- Seat for a lidar at the top of a robot's mast, sloping 20° forward.
- Datum: the middle of its top face; x across, y along the slope, in mm.
- Lidar on top: flat base 65 × 65, 0.28 kg, M3 threads 5 deep at (±18, ±24), screwed from below with M3 × 8.
- Uprights on both sides, inner faces at x = ±46.
- Metal flanges below, 20 wide from each upright, held by M4 screws at (±33.5, ±17).
- The lidar must lie flat, though it covers part of those M4 positions.
- Fore and aft, up to 90 of length is free.
- Made 50 times a year, for indoor use.

The M4 screws lie right at the lidar's edge, so their heads have to go below the surface. That settles the thickness. A countersink 9 mm across is 2.25 mm deep; in 4 mm sheet it leaves 1.75 mm under the cone. The same 4 mm lets an M3 × 8 screw enter the lidar by 4 of its 5 mm.

Phenolic laminate does the job at this small load and is routed to shape. The plate is 92 mm wide, to fill the space between the uprights, and 78 mm long, which leaves a 6.5 mm margin before and behind the lidar.

The lidar's holes are plain 3.4 mm, and their screw heads stay clear of the flanges below.

The model, in OpenSCAD:

```openscad
// Lidar platform. Its top face is z = 0; the angles' screws are sunk under the lidar's edge.

$fn = 96;
eps = 0.01;

CLEAR_3 = 3.4;
CLEAR_4 = 4.5;
SIDES = [-1, 1];
BRACKET_SHEET = 4;
BRACKET_W = 92;
PLATFORM_L = 78;
ANGLE_HOLE_AT = 12.5;
ANGLE_BASE_PITCH = 34;
ANGLE_X = BRACKET_W / 2 - ANGLE_HOLE_AT;
SINK_D = 9;  // ISO 10642 M4
LIDAR_HOLES = [36, 48];

module grid(x_pitch, y_pitch) {
    for (sy = SIDES, sx = SIDES)
        translate([sx * x_pitch / 2, sy * y_pitch / 2, 0])
            children();
}

module hole(d) {
    translate([0, 0, -BRACKET_SHEET - eps])
        cylinder(h = BRACKET_SHEET + 2 * eps, d = d);
}

module countersunk_hole(d, sink_d) {
    hole(d);
    // 90 degree countersink
    translate([0, 0, -sink_d / 2])
        cylinder(h = sink_d / 2 + eps, r1 = 0, r2 = sink_d / 2 + eps);
}

difference() {
    translate([-BRACKET_W / 2, -PLATFORM_L / 2, -BRACKET_SHEET])
        cube([BRACKET_W, PLATFORM_L, BRACKET_SHEET]);
    grid(LIDAR_HOLES[0], LIDAR_HOLES[1])
        hole(CLEAR_3);
    grid(2 * ANGLE_X, ANGLE_BASE_PITCH)
        countersunk_hole(CLEAR_4, SINK_D);
}
```
